A robot raises 600 kg by 60 mm on four upright screws that turn together. Each screw needs a nut that carries the rising side. Datum: the nut's lower face, z up.
- Screw: steel, Tr24 x 5, right-handed, up to 240 rpm, greased.
- Load: 1.6 kN each in normal use, 4.0 kN with an off-centre load in a quick stop, downward. The opposite nut is then pulled up with 0.9 kN.
- A tube stands on the nut at z 10: 60 mm outside, 36 mm bore, 84 long, with four M5 threads on a 46 circle.
- All four screws start their threads alike, and all nuts must come to the same height in the same angular position. Only 0.14 mm can be adjusted later.
- It must take grease in place, through an M6 nipple that faces the robot's centre.
- 1,200 a year.

The nut slides on steel under load at up to 0.27 m/s, so it is phosphor bronze, turned from bar. Forty millimetres of thread give eight turns of 169 mm² each. That makes 1.2 MPa in normal use and 3 MPa at worst.

The load presses down from the tube, so a flange 60 across and 10 thick lies under it. A spigot of 35.96 runs up inside the tube's bore and centres it. The thread continues through the spigot, and so the length costs no height.

Four 5.5 mm holes take screws from below, which hold the upward pull of 0.9 kN. They are drilled in a fixed position to the thread's start. With a lead of 5, one degree of error is 0.014 mm in height, so all four nuts come within the adjustment.

The nipple screws into the flange's rim. A 2 mm hole leads from it into the thread's groove.

CAD program (CadQuery, mm):

```python
"""Lift nut. Its screw holes are timed to the thread."""

import math
import cadquery as cq

CLEARANCE, BASE_T = 25, 6
FLOOR = CLEARANCE + BASE_T
GEAR_W = 16
GEAR_HUB = (34, 4)
LIFT_BASE_T = 25
LIFT_TOP = FLOOR + LIFT_BASE_T
GEAR_Z = LIFT_TOP + 5
GEAR_TOP = GEAR_Z + GEAR_HUB[1] + GEAR_W
TR_LEAD = 5
TR_NUT_BORE = 19
TR_NUT_ROOT = 24.5
TR_TIP = 1.8
NUT_Z, NUT_D, NUT_L, NUT_FLANGE, NUT_PCD = 101, 36, 40, (60, 10), 46
GREASE_WAY = (2, 19)
GREASE_NIPPLE_D = 6  # thread, major diameter
GREASE_NIPPLE_DEEP = 5.5  # length of the thread
PITCH = {3: 0.5, 4: 0.7, 5: 0.8, 6: 1, 8: 1.25, 10: 1.5}
CLEAR = {3: 3.4, 4: 4.5, 5: 5.5, 6: 6.6, 8: 9, 10: 11}
LEAD_IN = 0.5
SPIGOT_PLAY = 0.04


def tan(degrees):
    return math.tan(math.radians(degrees))


def tapped(size, depth):
    """A blind thread, drilled three pitches deeper."""
    return [(size, depth), (size - PITCH[size], depth + 3 * PITCH[size])]


def thread_groove(root_d, open_d, z):
    """One right-handed turn of a trapezoidal groove of 30 degrees, which starts on the x axis at height z."""
    wide = TR_TIP / 2 + abs(open_d - root_d) / 2 * tan(15)
    path = cq.Wire.makeHelix(TR_LEAD, TR_LEAD, root_d / 2, center=cq.Vector(0, 0, z))
    return (
        cq.Workplane("XZ")
        .polyline([(root_d / 2, z - TR_TIP / 2), (open_d / 2, z - wide), (open_d / 2, z + wide), (root_d / 2, z + TR_TIP / 2)])
        .close()
        .sweep(path, isFrenet=True)
    )


NUT_PHASE = (GEAR_TOP + TR_LEAD / 2 - NUT_Z) % TR_LEAD  # where its groove crosses the x axis
NIPPLE_HOLE = (-NUT_FLANGE[0] / 2, 0, NUT_FLANGE[1] / 2)  # the robot's centre lies toward -x


def lift_nut_blank():
    d = NUT_D - SPIGOT_PLAY
    nut = (
        cq.Workplane("XY")
        .circle(NUT_FLANGE[0] / 2)
        .extrude(NUT_FLANGE[1])
        .faces(">Z")
        .workplane()
        .circle(d / 2)
        .extrude(NUT_L - NUT_FLANGE[1])
        .faces(">Z")
        .workplane()
        .hole(TR_NUT_BORE)
        .faces("<Z or >Z")
        .edges()
        .chamfer(LEAD_IN)
    )
    holes = tapped(GREASE_NIPPLE_D, GREASE_NIPPLE_DEEP + 2)
    holes.append(GREASE_WAY)  # it opens into the thread's groove
    for diameter, depth in holes:
        nut = nut.cut(cq.Workplane("YZ", origin=NIPPLE_HOLE).circle(diameter / 2).extrude(depth))
    return nut


groove = thread_groove(TR_NUT_ROOT, TR_NUT_BORE - 1, NUT_PHASE)
nut = lift_nut_blank()
for turn in range(-2, NUT_L // TR_LEAD):
    nut = nut.cut(groove.translate((0, 0, turn * TR_LEAD)))
screw_holes = (
    cq.Workplane("XY")
    .polarArray(NUT_PCD / 2, 45, 360, 4)
    .circle(CLEAR[5] / 2)
    .extrude(NUT_FLANGE[1])
)

result = nut.cut(screw_holes)
```
